A cable leaves a winch sheave and runs straight into a guide tube. The tube's end must be held on the cable's line. Please design the holder, twelve a year.

Datum: the cable's centre line, x outward from the sheave, z along the cable, with z = 0 at the holder's nearer side. The sheave is 640 mm in diameter; its centre is at x = -313.5, z = -180. Two 15 mm plates, 70 mm apart, stand either side of the cable. They have 11 mm holes at x = 60 and 90, z = 15, for M10 × 35 screws. Their far edges lie below z = 27 wherever x is under 30.

The tube's end fitting is 54 mm in diameter and 45 mm long, under a flange 92 mm across and 10 mm thick. It enters from the far side, with four M6 × 25 screws at x and y = ±27.

The tube pushes towards the sheave with up to 5.7 kN. Seawater throughout.

Since the tube pushes towards the sheave, its flange should bear on the holder's far face. Then the four M6 screws only locate it.

The holder is a block of 6061-T6, 70 mm wide to fill the gap between the plates and 30 mm thick. It is milled from two sides, cross-drilled and hard anodised. A 55 mm bore takes the fitting, whose last 15 mm stand out towards the sheave.

The block reaches only to x = -39 on the sheave's side. Its corner is then √(274.5² + 180²) = 328 mm from the sheave's centre, 8 mm clear of the rim. Outward it runs to x = 105, past the plates' screws.

Those screws sit 75 mm off the load. The moment of 428 N m, over a 30 mm pitch on two sides, with a share of the push, puts about 8.6 kN on the worst one: 164 MPa on an M10's core. Their threads are 28 mm deep, and the M6 threads 22.

The model, in FreeCAD:

```python
"""Tube holder."""

import FreeCAD as App
import Part
from FreeCAD import Vector


def corners(x, y):
    return [(x, y), (-x, y), (-x, -y), (x, -y)]


CENTRE = [(0, 0)]
CARRIAGE_T = 70
FERRULE_D = 54
FERRULE_HOLES = corners(27, 27)
FERRULE_SEAT = FERRULE_D + 1
HOLDER_T = 30
HOLDER_HOLES = (60, 90)
UPRIGHT = App.Rotation()
ACROSS = App.Rotation(Vector(1, 0, 0), 90)


def disc(d, z0, z1, at=CENTRE, on=UPRIGHT):
    """Round bosses from z0 to z1 along the normal of a plane."""
    normal = on.multVec(Vector(0, 0, 1))
    return [
        Part.makeCylinder(d / 2, z1 - z0, on.multVec(Vector(x, y, z0)), normal)
        for x, y in at
    ]


def pad(wide, high, z0, z1, radius=0, at=CENTRE):
    """Rectangular pads, with rounded corners if a radius is given."""
    pads = []
    for x, y in at:
        box = Part.makeBox(wide, high, z1 - z0, Vector(x - wide / 2, y - high / 2, z0))
        if radius:
            upright = [e for e in box.Edges if e.BoundBox.ZLength > (z1 - z0) / 2]
            box = box.makeFillet(radius, upright)
        pads.append(box)
    return pads


sides = [(out, HOLDER_T / 2) for out in HOLDER_HOLES]
holder = pad(144, CARRIAGE_T, 0, HOLDER_T, 3, [(33, 0)])[0]
holder = holder.cut(disc(FERRULE_SEAT, 0, HOLDER_T))
holder = holder.cut(disc(6, HOLDER_T - 22, HOLDER_T, FERRULE_HOLES))
holder = holder.cut(disc(10, CARRIAGE_T / 2 - 28, CARRIAGE_T / 2, sides, ACROSS))
holder = holder.cut(disc(10, -CARRIAGE_T / 2, 28 - CARRIAGE_T / 2, sides, ACROSS))

result = holder
Part.show(result)
```
